- Job: the middle reduction gear in a small servo's spur train. It takes torque from one gear and passes it to another, both on a neighbouring pin 10.2 mm away.
- Datum: the gear's underside, z = 0, on its own fixed steel pin of 1.5 mm.
- Driven by a 12-tooth pinion, module 0.4, profile shift +0.35, at z = −0.45 to 2.3. This mesh needs 0.07 mm of backlash, given by the gear designed here.
- Drives a 54-tooth wheel, module 0.3, profile shift −0.35, at z = 2.35 to 3.85; that wheel already has its backlash.
- Pressure angle 20°.
- Axial room: thrust faces at z = −0.05 and 4.0. Another wheel passes below, with its top at z = −0.45.
- Load: 113 mN m at motor stall, in both directions, greased.
- Keep it light.
- 48,000 a year.

The centres settle the teeth: 2 × 10.2 / 0.4 − 12 = 39 on the wheel, and 2 × 10.2 / 0.3 − 54 = 14 on the pinion. Both go in one piece.

At stall the small pinion carries 113 mN m / 2.1 mm = 54 N on 1.5 mm of engaged face. With a form factor of 0.35 that is about 340 MPa at the root. No plastic takes it, so the gear is 42CrMo4, hardened. At 48,000 a year, metal injection moulding forms both sets of teeth at once, and the pinion needs no run-out for a cutter.

- All roots are fully rounded, and the pinion has a shift of +0.35 to thicken its teeth.
- The wheel is 1.9 mm thick, which leaves 0.45 mm to the wheels above and below.
- The whole gear is 3.85 mm long and floats 0.2 mm.
- The bore is 1.56 mm, with a lead-in below for assembly.
- Six 2.6 mm holes in the web take out about 0.5 g.

The part in build123d (millimetres):

```python
"""Second gear."""

import math
from build123d import *

LEAD_IN = 0.3
PIN_B_D = 1.5
STAGE_2 = (0.4, 12, 39)
STAGE_3 = (0.3, 14, 54)
SHIFT, BACKLASH, PRESSURE_ANGLE = 0.35, 0.07, 20
LEVELS = [(2.25, 3.35), (3.8, 5.7), (6.15, 7.65), (8.1, 10.9)]  # the wheels' faces
GEAR_PLAY, WEB_HOLES, WEB_HOLE_D, WEB_CIRCLE = 0.06, 6, 2.6, 9.8  # of every gear's bore; lightening holes in the steel wheels


def polar(r, angle, centre=(0, 0)):
    return centre[0] + r * math.cos(math.radians(angle)), centre[1] + r * math.sin(math.radians(angle))


PLANES = {"x": (Plane.YZ, Vector(1, 0, 0)), "y": (Plane.XZ, Vector(0, 1, 0)), "z": (Plane.XY, Vector(0, 0, 1))}


def rounds(d, places=((0, 0),)):
    with BuildSketch(mode=Mode.PRIVATE) as sketch:
        with Locations(*places):
            Circle(d / 2)
    return sketch.sketch


def outline(*corners):
    """A closed outline; a corner of four numbers is reached on an arc through its first two."""
    edges, here = [], corners[0]
    for corner in [*corners[1:], corners[0]]:
        if len(corner) == 4:
            edges.append(Edge.make_three_point_arc(here, corner[:2], corner[2:]))
        elif math.dist(here, corner) > 1e-6:
            edges.append(Edge.make_line(here, corner))
        here = corner[-2:]
    face = Face(Wire(edges))
    return Sketch([face if face.normal_at().Z > 0 else -face])


def tool(axis, sketch, start, end, draft=0):
    """A sketch extruded along x (drawn in y, z), y (x, z) or z (x, y); with draft it narrows toward its end."""
    plane, unit = PLANES[axis]
    way, solids = unit * math.copysign(1, end - start), []
    for face in sketch.faces():
        solid = extrude(Pos(unit * start) * (plane * face), abs(end - start), dir=way, mode=Mode.PRIVATE).solid()
        sides = [side for side in solid.faces() if abs(side.normal_at().dot(way)) < 0.5]
        solids.append(solid.draft(sides, Plane(unit * start, z_dir=way), draft) if draft else solid)
    return Part(Compound(solids).wrapped)


def pad(axis, sketch, start, end, draft=0, mode=Mode.ADD):
    add(tool(axis, sketch, start, end, draft), mode=mode)


def pocket(axis, sketch, start, end, draft=0):
    pad(axis, sketch, start, end, draft, Mode.SUBTRACT)


def lead_in(axis, mouth_outline, mouth, way):
    pocket(axis, mouth_outline, mouth, mouth + math.copysign(LEAD_IN, way), 45)


def seats(axis, d, places, mouth, floor):
    """Round holes with a lead-in."""
    pocket(axis, rounds(d, places), mouth, floor)
    lead_in(axis, rounds(d + 2 * LEAD_IN, places), mouth, floor - mouth)


def teeth(stage, pinion):
    """The involute outline of a stage's pinion or wheel with fully rounded roots, a tooth on +x; the wheel gives the backlash."""
    module, count, shift = stage[0], stage[1 if pinion else 2], SHIFT if pinion else -SHIFT
    angle, pitch_r = math.radians(PRESSURE_ANGLE), module * count / 2
    base_r, tip_r, root_r = pitch_r * math.cos(angle), pitch_r + module * (1 + shift), pitch_r - module * (1.25 - shift)
    thick = module * (math.pi / 2 + 2 * shift * math.tan(angle)) - (0 if pinion else BACKLASH)

    def half(r):
        slope = math.acos(min(base_r / r, 1))
        return math.degrees(thick / 2 / pitch_r + math.tan(angle) - angle - math.tan(slope) + slope)

    gap, fillet_r = 180 / count, module / 2
    for _ in range(12):  # the root's circle touches both flanks
        fillet_r = min(base_r, root_r + fillet_r) * math.radians(gap - half(root_r + fillet_r))
    roll = math.sqrt(max((root_r + fillet_r) ** 2 - base_r ** 2, 0)) - fillet_r
    low_r = math.hypot(base_r, max(roll, 0))
    mid_r, corners = (low_r + tip_r) / 2, [polar(low_r, -half(low_r))]
    for k in range(count):
        at = 2 * gap * k
        corners += [(*polar(mid_r, at - half(mid_r)), *polar(tip_r, at - half(tip_r))), polar(tip_r, at + half(tip_r)),
                    (*polar(mid_r, at + half(mid_r)), *polar(low_r, at + half(low_r))),
                    (*polar(root_r, at + gap), *polar(low_r, at + 2 * gap - half(low_r)))]
    return outline(*corners)


wheel = STAGE_2
pinion = STAGE_3
level = 1
top = LEVELS[2][1]
pin_d = PIN_B_D
lightened = True

low, high = LEVELS[level]
with BuildPart() as gear:
    pad("z", teeth(wheel, False), 0, high - low)
    pad("z", teeth(pinion, True), high - low, top - low)
    seats("z", pin_d + GEAR_PLAY, [(0, 0)], 0, top - low)
    if lightened:
        pocket("z", rounds(WEB_HOLE_D, [polar(WEB_CIRCLE / 2, (k + 0.5) * 360 / WEB_HOLES) for k in range(WEB_HOLES)]), 0, high - low)

result = gear.part
```
